Between a wearable seat's lower leg and the wearer's heel runs a link that can be set to three lengths. The part wanted is its inner, sliding half, which carries the heel yoke at its end. Two go into each seat, 40,000 a year.

All positions are measured back from the yoke's pivot axis.
- The tube's bore is 18.8 × 9.4 mm. At the shortest setting its mouth is at 30 mm and its floor at 96 mm. The bar draws out by 30 mm.
- The tube's first lock hole is underneath, at 85 mm. The sprung button for it is 10.4 mm long, 5.4 mm thick and pressed upward. It must travel with the bar.
- A 3 mm guard pin reaches 3.7 mm into the bore from below, at 39 mm when shortest and 69 mm when longest. It must bear no load at either end setting.
- The yoke's lug is 4 mm thick, on a 3 mm rivet with a 10.2 mm grip. The yoke swings from 94° above the bar's line to 138° below it.
- Load along the link: 50 N.

The bore sets the outside: 18.4 by 9 mm leaves 0.2 mm a side. The bar starts 93 mm behind the pivot, which is 3 mm short of the tube's floor.

It is moulded in PA6-GF30 and hollowed from below, so that one core forms every pocket. The walls are nominally 1.6 mm, but the one between the button's pocket and the round pocket beside it is only 1.2 mm at the mouth, the one at the bar's start is 2.5 mm, and the one between the last pocket and the fork's slot is 5 mm. So thick a lump sinks and can hold voids: the slot, which now reaches 9 mm behind the pivot, must reach 12.4 mm, which leaves 1.6 mm to the pocket's end at 14 mm. The pocket at 85 mm holds the button and its spring. The guard pin's pocket is 35 mm long: 30 mm of travel, the 3 mm pin and 1 mm spare at each end. The button therefore takes the load, and the pin only catches a bar whose button is held in.

At the yoke the bar becomes a fork with 0.2 mm beside the lug. Small bosses widen it to the rivet's 10.2 mm grip.

The end is rounded to 7 mm radius, and the top slopes down to it from 17 mm back. A notch underneath, from 12 mm back, makes room for the yoke when it hangs folded below the bar. At full depth the bar would stop it sooner.

CAD program (CadQuery, mm):

```python
"""Link bar."""

import math
import cadquery as cq

DRAFT = 0.6
PLAY = 0.2  # a side, in moulded guides
LEAD = 0.4  # lead-in chamfers
OVERRUN = 1  # a telescope runs so far past its last hole, so that its guard pin takes no load
SMALL_PIN_D = 3
YOKE_RIVET = dict(d=3, grip=10.2, head=5.5, dome=0.9, roll=4.5)
LINK_L = 170
LINK_PITCH, LINK_STEPS = 15, 3  # three lengths
BAR_START, BAR_H, BAR_W, BAR_WALL, BAR_END_R, BAR_BOSS, BAR_TAPER, BAR_HOLE = 77, 18.4, 9, 1.6, 7, 8, 17, (148, -4, 3)
BAR_NOTCH = (-12, -4.5)  # under the bar, behind its round end
LINK_LOCK_X = 85
LINK_GUARD_X = 131
LINK_BUTTON = dict(body=10.4, length=11, nose=8.6, tip=2.8, dome=0.7, bore=3.4, deep=8.5, core=2.4)
LINK_BUTTON_W = 5.4  # between its flats
YOKE_LUG_T = 4


def tan(a):
    return math.tan(math.radians(a))


def pocket(length, width, radius, x, depth):
    """A drafted pocket with round corners, open to the underside."""
    pad = cq.Sketch().rect(length, width).vertices().fillet(radius)
    return cq.Workplane("XY", origin=(x, 0, -BAR_H / 2)).placeSketch(pad).extrude(depth, taper=DRAFT)


LINK_TRAVEL = LINK_PITCH * (LINK_STEPS - 1)


def bar_pockets():
    """Origin: the yoke's pin. Open to the underside; the guard pin runs in the middle one, and is driven on into it to free the bar."""
    spare = OVERRUN + SMALL_PIN_D / 2 + 0.05
    guard, lock = LINK_GUARD_X - LINK_L, LINK_LOCK_X - LINK_L
    slot = (guard - LINK_TRAVEL - spare, guard + spare)
    width, depth = BAR_W - 2 * BAR_WALL, BAR_H - BAR_WALL
    pockets = pocket(LINK_BUTTON["body"] + 3 * PLAY, LINK_BUTTON_W + 3 * PLAY, 1.5, lock, depth)
    for x0, x1 in (slot, (slot[1] + BAR_WALL, BAR_NOTCH[0] - BAR_WALL - 0.4)):
        pockets = pockets.union(pocket(x1 - x0, width, 0.8, (x0 + x1) / 2, depth - 0.6 * (x1 > -20)))
    between = (lock + LINK_BUTTON["body"] / 2 + slot[0]) / 2
    r = (width - 0.6) / 2
    core = cq.Solid.makeCone(r, r - depth * tan(DRAFT), depth, cq.Vector(between, 0, -BAR_H / 2), cq.Vector(0, 0, 1))
    fork = (
        cq.Workplane("XY", origin=(1, 0, -BAR_H / 2))
        .rect(20, YOKE_LUG_T + 2 * PLAY + BAR_H * tan(DRAFT))
        .extrude(BAR_H, taper=DRAFT)
    )
    return pockets.union(cq.Workplane(obj=core)).union(fork)


FORK_HALF = YOKE_RIVET["grip"] / 2


def fork_hole(reach=0.5):
    """A cross hole with a lead-in at its mouth. Its core pin reaches on beyond the mouth."""
    r = (YOKE_RIVET["d"] + 0.1) / 2
    return (
        cq.Workplane("XY")
        .polyline([
            (0, -BAR_W),
            (r, -BAR_W),
            (r, FORK_HALF - LEAD),
            (r + LEAD + 0.3, FORK_HALF + 0.3),
            (r + LEAD + 0.3, FORK_HALF + reach),
            (0, FORK_HALF + reach),
        ])
        .close()
        .revolve(360, (0, 0), (0, 1))
    )


start, half, (notch_x, notch_z) = BAR_START - LINK_L, BAR_H / 2, BAR_NOTCH
side = (
    cq.Workplane("XZ")
    .polyline([
        (start, 0),
        (start + 0.2, -half),
        (notch_x, -half),
        (notch_x + 1, notch_z),
        (0, notch_z),
        (0.9, BAR_END_R - 0.06),
        (-BAR_TAPER, half),
        (start + 0.2, half),
    ])
    .close()
    .extrude(BAR_W, both=True)
)
for x, z, r in ((start + 0.2, -half, 1), (notch_x, -half, 1), (notch_x + 1, notch_z, 1.5), (start + 0.2, half, 1)):
    side = side.edges(cq.selectors.NearestToPointSelector((x, 0, z))).fillet(r)
side = side.union(cq.Workplane("XZ").circle(BAR_END_R).extrude(BAR_W, both=True))

# the flanks are widest at mid-height and drafted both ways
edge = BAR_W / 2 - BAR_H * tan(DRAFT)
crowned = (
    cq.Workplane("YZ")
    .polyline([(BAR_W / 2, 0), (edge, BAR_H), (-edge, BAR_H), (-BAR_W / 2, 0), (-edge, -BAR_H), (edge, -BAR_H)])
    .close()
    .extrude(LINK_L, both=True)
)

bar = (
    side.intersect(crowned)
    .union(cq.Workplane("XZ").circle(BAR_BOSS / 2).extrude(FORK_HALF, both=True))
    .cut(bar_pockets())
    .cut(fork_hole())
    .cut(
        cq.Workplane("XZ")
        .center(BAR_HOLE[0] - LINK_L, BAR_HOLE[1])
        .circle(BAR_HOLE[2] / 2)
        .extrude(10, both=True)
    )
)

result = bar
```
